Two small ball bearings, 12 mm bore, 28 mm outside and 8 mm wide, carry the rim of a cooking drum that turns at up to 45 rpm and reaches 280 °C. Design the axle that holds one of them square to a 1.5 mm steel plate, with the bearing's near face 14 mm in front of the plate. The plate has a 9 mm hole for it, and the axle must be adjustable sideways by 0.5 mm to set the drum's running gap. Each bearing takes about 100 N across the axle; only its inner ring, up to 17 mm in diameter, may be clamped. With two in a machine, that makes 1,200 a year.

Everything here but two spanner flats is round and coaxial, so the axle is turned from 304 bar, which stands heat and washing.

A body of 17 mm diameter and 14 mm length sets the bearing's distance. Its front shoulder meets the inner ring only, and its rear one bears on the plate all round the 9 mm hole. Behind it an M8 stud, 12 mm long, goes through the hole with 0.5 mm of play on every side; a nut fixes it once the gap is set. A 2 mm relief at the shoulder lets the body seat flat.

A plain round body gives a spanner no hold, so the axle turns along with a lock nut and the set gap is lost. Two flats, 14 mm across and 8 mm long, are therefore milled in the middle of the body; 3 mm at each end stays round, and both shoulders stay whole.

The bearing's seat is 11.99 mm in diameter and 7.8 mm long, 0.2 mm shorter than the bearing, so a washer under an M5 screw clamps the ring and not the axle's end.

At the plate, 100 N × 18 mm bend the 6.1 mm relief with 1,800 / 22.6 = 80 MPa, even without help from the clamped shoulder.

CAD program (CadQuery, mm):

```python
"""Roller post."""

import cadquery as cq

ROLLER_BORE = 12
ROLLER_W = 8
ROLLER_LIFT = 14


def tapped(d, pitch, depth):
    """The room that a blind tapped hole takes, from z = 0 downward: the thread, and the core drilled three pitches further."""
    core = (d - pitch) / 2
    return (
        cq.Workplane("XZ")
        .polyline([(0, 0), (d / 2, 0), (d / 2, -depth), (core, -depth), (core, -depth - 3 * pitch), (0, -depth - 3 * pitch - 0.6 * core)])
        .close()
        .revolve(360, (0, 0, 0), (0, 1, 0))
    )


def threaded_end(tip, shoulder, d, pitch):
    """Corners (radius, z) from a thread's chamfered tip to the relief at its shoulder."""
    way = 1 if shoulder > tip else -1
    root = d / 2 - 0.75 * pitch
    return [(root, tip), (d / 2, tip + way * 0.75 * pitch), (d / 2, shoulder - way * 2), (root, shoulder - way * 2), (root, shoulder)]


ROLLER_POST_D, ROLLER_STUD, ROLLER_POST_TAP = 17, 12, (5, 0.8, 12)
ROLLER_POST_FLATS = (14, 8)  # across and length; a spanner holds the post here while its nut is tightened
ROLLER_POST_END = ROLLER_LIFT + ROLLER_W - 0.2
ROLLER_SEAT = [(ROLLER_BORE / 2 - 0.4, ROLLER_POST_END), (ROLLER_BORE / 2 - 0.005, ROLLER_POST_END - 0.5), (ROLLER_BORE / 2 - 0.005, ROLLER_LIFT), (ROLLER_POST_D / 2, ROLLER_LIFT)]

post = (
    cq.Workplane("XZ")
    .polyline([(0, -ROLLER_STUD), *threaded_end(-ROLLER_STUD, 0, 8, 1.25), (ROLLER_POST_D / 2, 0), *ROLLER_SEAT[::-1], (0, ROLLER_POST_END)])
    .close()
    .revolve(360, (0, 0, 0), (0, 1, 0))
    .cut(tapped(*ROLLER_POST_TAP).translate((0, 0, ROLLER_POST_END)))
)
flats = (
    cq.Workplane("XY", origin=(0, 0, ROLLER_LIFT / 2))
    .pushPoints([(0, y * (ROLLER_POST_FLATS[0] + ROLLER_POST_D) / 2) for y in (-1, 1)])
    .box(ROLLER_POST_D, ROLLER_POST_D, ROLLER_POST_FLATS[1])
)

result = post.cut(flats)
```
